A toddler's pounding bench has a level board held between two identical uprights. Design the upright. The child turns the bench over again and again, so it must stand equally well on either end.

Requirements, measured from the centre of the inner face:

- Height 108 mm; the board's mid-plane is at half height.
- The board is 14 mm thick and 82 mm wide, and its end reaches 6.5 mm past the inner face. The upright is flush with it front and back.
- Two 3.5 × 30 mm countersunk wood screws, with 7 mm heads and 90 degree cones, run into pilots 23 mm deep in the board's end, at mid height and 25 mm either side of centre. No head may stand proud.
- A foot beside one upright puts up to 250 N on it. It must also bear a 90 N outward pull.
- It must not rock on a slightly uneven floor, and must be kind to hands.
- At most 27 mm thick; 40,000 a year.

Weight should pass from the board to the floor through wood, not through glue or screws. The board's end therefore sits in a groove 6.5 mm deep and 14.2 mm high, with 0.2 mm for glue. At 250 N its lower wall bears only about 0.5 MPa.

I rout the panel from planed beech, 15 mm thick, with the grain upright along the load. The groove runs right across for the router. With the heads sunk 0.5 mm, the screws stop 1 mm short of the pilots' ends. Glue and screws take the 90 N pull, to be tested.

A straight edge would rock on any bump. A round notch, 16 mm deep and about 52 mm wide at its mouth, leaves two feet instead, and the same notch above makes the panel alike both ways up. The feet's corners are rounded to 5 and 3 mm, and the outline to 1 mm. The groove's ends and the screw seats keep plain corners.

The part in CadQuery (millimetres):

```python
"""End panel. Grain along x, which stands upright in the bench; the inner face is z = 0."""

import cadquery as cq

HEIGHT = 108
DEPTH = 82
GLUE_PLAY = 0.2  # across each glued fit
PANEL_T = 15
NOTCH_R = 26
NOTCH_DEEP = 16
HEEL_R = 5  # outer corner of a foot
TOE_R = 3  # where the notch meets a foot
PANEL_EDGE_R = 1
HOUSING_DEEP = 6.5
PLANK_T = 14
HOUSING_W = PLANK_T + GLUE_PLAY
SCREW_HEAD_D = 7
SCREW_PITCH = 50
SCREW_Y = (-SCREW_PITCH / 2, SCREW_PITCH / 2)
SCREW_SUNK = 0.5  # of the head, under the outer face
SINK_D = SCREW_HEAD_D + 2 * SCREW_SUNK  # 90 degree seat of the 3.5 wood screw
CLEARANCE_D = 4

panel = (
    cq.Workplane("XY")
    .rect(HEIGHT, DEPTH)
    .extrude(-PANEL_T)
    .edges("|Z")
    .fillet(HEEL_R)
    .faces(">Z")
    .workplane(origin=(0, 0, 0))
    .rarray(HEIGHT + 2 * (NOTCH_R - NOTCH_DEEP), 1, 2, 1)
    .circle(NOTCH_R)
    .cutBlind(-PANEL_T)
)
panel = (
    panel.edges("|Z")
    .edges(cq.selectors.BoxSelector((-HEIGHT, -NOTCH_R, -PANEL_T), (HEIGHT, NOTCH_R, 0)))
    .fillet(TOE_R)
    .faces("|Z")
    .edges()
    .fillet(PANEL_EDGE_R)
)
panel = (
    panel.faces(">Z")
    .workplane(origin=(0, 0, 0))
    .rect(HOUSING_W, DEPTH)
    .cutBlind(-HOUSING_DEEP)
)
panel = (
    panel.faces("<Z")
    .workplane(origin=(0, 0, -PANEL_T))
    .pushPoints([(0, y) for y in SCREW_Y])
    .cskHole(CLEARANCE_D, SINK_D, 90)
)

result = panel
```
